This piece carries a car starter's roller clutch along the armature shaft and drives a pinion's 25 mm hardened race with 50 N m, clockwise seen from the front. Heights run forward from its rear end. The shaft has a right-hand DIN 5480 W 15 x 1.25 x 10 spline, 90 mm lead. A collar of 20.25 mm bore slides 13 mm forward from a stop ring of 1.4 mm wire centred at 4.8; its spring, 20.6 mm inside, ends at 40. The pinion's 23.88 mm pilot bears at 42 with 3.5 kN. Six 6 x 10 mm rollers start at 45, on a 1.2 mm cage floor that must be keyed; springs 3.7 mm thick and 5.3 long push them anticlockwise, at 82° to their radii. From 55.5 lie a 1 mm washer and two 1.5 mm half washers, 40.8 mm across, which must not spread. A sheet shell of 44.9 mm bore grips the rear edge. Greased friction is 0.1. Yearly need: 100,000.

Fifty newton metres through six rollers needs hard ramps on a tough core, so I use 16MnCr5, cold extruded, turned and case-hardened.

The ramps close anticlockwise at a wedge angle of 8°: they lock from a friction of tan 4° = 0.07. Each roller then presses with 50 / (6 x 0.0125) / 0.07 = 9.5 kN. Outside the pockets the cup's wall is 3.6 mm at its thinnest, and the pocket corners there have R3. Pockets run straight along the axis for the punch. They are 11.7 mm deep, which leaves the rollers 0.5 mm of end play. Lobes on 35 mm between them key the cage.

A 24 mm recess in the floor centres the pilot and takes its thrust on steel. The rim, 1.8 mm high with a 41 mm bore, surrounds the washer and 0.8 mm of the halves.

The spline is 19 mm long; ahead of it the bore opens to 16 mm. That leaves the 20 mm sleeve a 2 mm wall, with 54 MPa of shear. A 2.5 mm chamfer at the cup's back takes the shell's rim.

The part in FreeCAD (millimetres):

```python
"""Drive body."""

import FreeCAD as App
import Part
from FreeCAD import Vector
from math import acos, cos, degrees, hypot, pi, radians, sin, tan

EDGE = 0.5  # small chamfers and fillets
RACE_D = 25
RELIEF_D = 16
SHAFT_D = 12
SLEEVE_D, SLEEVE_L = 20, 40
FLOOR_T, BACK_CHAMFER = 3.8, 2.5
POCKET_DEPTH = 11.7  # leaves the rollers 0.5 of end play
POCKET_BACK, POCKET_R = 1.9, 3  # room and corner behind each spring, where the cup's wall is stressed most
LOBE_D = 35  # the lobes between the pockets key the spring holder
GUIDE_D = 24
GUIDE_L = 1.8
RIM_HOLE, RIM_H = 41, 1.8  # the rim seats the washers and keeps the halves together
RIM_BEVEL_W, RIM_BEVEL_H = 0.7, 1.5  # leads the shell on and clears its corner
FLOOR_Z = SLEEVE_L + FLOOR_T
THRUST_Z = FLOOR_Z - GUIDE_L
WASHER_Z = FLOOR_Z + POCKET_DEPTH
BODY_L = WASHER_Z + RIM_H
SPLINES, SPLINE_MAJOR, SPLINE_MODULE, SPLINE_ANGLE, SPLINE_SHIFT = 10, 15, 1.25, 30, 0.45
SPLINE_LEAD, SPLINE_L, SPLINE_LEAD_IN = 90, 19, 1.5
SPLINE_OVER = 0.08  # the spaces are this much over size in the middle of their tolerance
SPLINE_MINOR = SPLINE_MAJOR - 2 * SPLINE_MODULE
SPLINE_PITCH = SPLINE_LEAD / SPLINES
ROLLERS = 6
ROLLER_D = 6
WEDGE = 8  # degrees between ramp and race: it locks from a friction of 0.07
RAMP_AHEAD = 11  # degrees: it closes 0.41, for 0.15 of scatter, 0.1 of give at full torque and 0.16 of wear
RAMP_BEHIND = 7  # degrees: it opens 0.26, so that the tightest pocket lets go with the cup 0.1 off centre
TRACK_R = (RACE_D + ROLLER_D) / 2
ROLLER_AT = Vector(TRACK_R, 0, 0)
RAMP_CENTRE = Vector(TRACK_R * (1 - cos(radians(WEDGE))), -TRACK_R * sin(radians(WEDGE)), 0)
COIL_L = 5.3
COIL_HEADING = 82
HOLDER_PLAY = 0.15
SEAT_W = 5
SHELL_D = 46.5
SHELL_T = 0.8
CAM_D = SHELL_D - 2 * SHELL_T
SNAP_WIRE = 1.4
SNAP_Z = 4.8
SNAP_GROOVE_R = 0.8

ORIGIN, AXIS = Vector(0, 0, 0), Vector(0, 0, 1)


def polar(r, angle):
    return Vector(r * cos(radians(angle)), r * sin(radians(angle)), 0)


def flank_angle(d, teeth, module, pressure_angle, shift, thinned):
    """Half the angle that an involute tooth takes up at diameter d."""
    at_pitch = radians(pressure_angle)
    here = acos(module * teeth * cos(at_pitch) / d)
    thickness = pi / 2 + 2 * shift * tan(at_pitch) - thinned / module
    return degrees(thickness / teeth + (tan(at_pitch) - at_pitch) - (tan(here) - here))


def spline_space(d):
    """The width along the axis of one of the spline's spaces at diameter d."""
    return SPLINE_LEAD / 180 * flank_angle(d, SPLINES, SPLINE_MODULE, SPLINE_ANGLE, SPLINE_SHIFT, -SPLINE_OVER)


def upright(shapes):
    """Those edges or faces of a pocket that run up its depth."""
    return [s for s in shapes if s.BoundBox.ZLength > POCKET_DEPTH / 2]


def roller_way():
    """The room that a roller sweeps along its ramp."""
    start, end = WEDGE - RAMP_BEHIND, WEDGE + RAMP_AHEAD
    middle = (start + end) / 2
    inner, outer = TRACK_R - ROLLER_D / 2, TRACK_R + ROLLER_D / 2
    ahead = polar(TRACK_R, end) + polar(ROLLER_D / 2, end + 90)
    behind = polar(TRACK_R, start) + polar(ROLLER_D / 2, start - 90)
    arcs = [
        Part.Arc(polar(outer, start), polar(outer, middle), polar(outer, end)),
        Part.Arc(polar(outer, end), ahead, polar(inner, end)),
        Part.Arc(polar(inner, end), polar(inner, middle), polar(inner, start)),
        Part.Arc(polar(inner, start), behind, polar(outer, start)),
    ]
    outline = Part.Wire([a.toShape() for a in arcs])
    return Part.Face(outline).extrude(Vector(0, 0, POCKET_DEPTH)).translated(RAMP_CENTRE)


def cam_hollow():
    """The hollow of the cam cup: pockets that each have a ramp and room for a spring, with low lobes between them."""
    seat_l = POCKET_BACK + COIL_L + ROLLER_D / 2
    seat = Part.makeBox(seat_l, 2 * SEAT_W, POCKET_DEPTH, Vector(-seat_l, -SEAT_W / 2 - HOLDER_PLAY, 0))
    seat = seat.makeFillet(POCKET_R, upright(seat.Edges))
    seat = seat.rotated(ORIGIN, AXIS, COIL_HEADING).translated(ROLLER_AT)
    pocket = roller_way().fuse(seat).removeSplitter()
    walls = [f for f in upright(pocket.Faces) if isinstance(f.Surface, Part.Plane)]
    wall = max(walls, key=lambda f: f.CenterOfMass.x)
    corner = max(upright(wall.Edges), key=lambda e: e.CenterOfMass.y)
    pocket = pocket.makeFillet(EDGE, [corner])

    cam = Part.makeCylinder(LOBE_D / 2, POCKET_DEPTH)
    pockets = [pocket.rotated(ORIGIN, AXIS, i * 360 / ROLLERS) for i in range(ROLLERS)]
    cam = cam.multiFuse(pockets).removeSplitter()
    lobe_edges = [
        e for e in upright(cam.Edges) if hypot(e.CenterOfMass.x, e.CenterOfMass.y) < LOBE_D / 2 + 0.01
    ]
    return cam.makeFillet(EDGE, lobe_edges)


def lines(*points):
    """The edges that join points (radius, height) of the body's profile."""
    return Part.makePolygon([Vector(r, 0, z) for r, z in points]).Edges


def quarter(r, z, start, end):
    """A small fillet in the body's profile, centred on (r, z)."""
    turns = [polar(EDGE, angle) for angle in (start, (start + end) / 2, end)]
    return [Part.Arc(*[Vector(r + p.x, 0, z + p.y) for p in turns]).toShape()]


minor, relief, sleeve, guide, rim, cup = (d / 2 for d in (SPLINE_MINOR, RELIEF_D, SLEEVE_D, GUIDE_D, RIM_HOLE, CAM_D))

helix = Part.makeHelix(SPLINE_LEAD, SPLINE_L + 2 * SPLINE_PITCH, SPLINE_MAJOR / 2)
(r0, w0), (r1, w1), (r2, w2) = (
    (d / 2, spline_space(d) / 2) for d in (SHAFT_D, SPLINE_MAJOR - SPLINE_MODULE, SPLINE_MAJOR)
)
space = Part.Wire([
    Part.Arc(Vector(r0, 0, w0), Vector(r1, 0, w1), Vector(r2, 0, w2)).toShape(),
    Part.LineSegment(Vector(r2, 0, w2), Vector(r2, 0, -w2)).toShape(),
    Part.Arc(Vector(r2, 0, -w2), Vector(r1, 0, -w1), Vector(r0, 0, -w0)).toShape(),
    Part.LineSegment(Vector(r0, 0, -w0), Vector(r0, 0, w0)).toShape(),
])
spline_groove = Part.Wire(helix).makePipeShell([space], True, True).translated(Vector(0, 0, -SPLINE_PITCH))

profile = Part.Wire(
    lines(
        (minor + SPLINE_LEAD_IN, 0),
        (sleeve - EDGE, 0),
        (sleeve, EDGE),
        (sleeve, SLEEVE_L - EDGE),
    )
    + quarter(sleeve + EDGE, SLEEVE_L - EDGE, 180, 90)
    + lines(
        (sleeve + EDGE, SLEEVE_L),
        (cup - BACK_CHAMFER, SLEEVE_L),
        (cup, SLEEVE_L + BACK_CHAMFER),
        (cup, BODY_L - RIM_BEVEL_H),
        (cup - RIM_BEVEL_W, BODY_L),
        (rim, BODY_L),
        (rim, WASHER_Z + EDGE),
    )
    + quarter(rim - EDGE, WASHER_Z + EDGE, 0, -90)
    + lines(
        (rim - EDGE, WASHER_Z),
        (guide, WASHER_Z),
        (guide, THRUST_Z + EDGE),
    )
    + quarter(guide - EDGE, THRUST_Z + EDGE, 0, -90)
    + lines(
        (guide - EDGE, THRUST_Z),
        (relief, THRUST_Z),
        (relief, SPLINE_L + relief - minor),
        (minor, SPLINE_L),
        (minor, SPLINE_LEAD_IN),
        (minor + SPLINE_LEAD_IN, 0),
    )
)
body = Part.Face(profile).revolve(ORIGIN, AXIS, 360)
snap_groove = Part.makeTorus(sleeve - SNAP_WIRE / 2 + SNAP_GROOVE_R, SNAP_GROOVE_R, Vector(0, 0, SNAP_Z))
body = body.cut(snap_groove)
body = body.cut(cam_hollow().translated(Vector(0, 0, FLOOR_Z)))  # without the punch's radius at the floor
for i in range(SPLINES):
    body = body.cut(spline_groove.rotated(ORIGIN, AXIS, i * 360 / SPLINES))

result = body
Part.show(result)
```
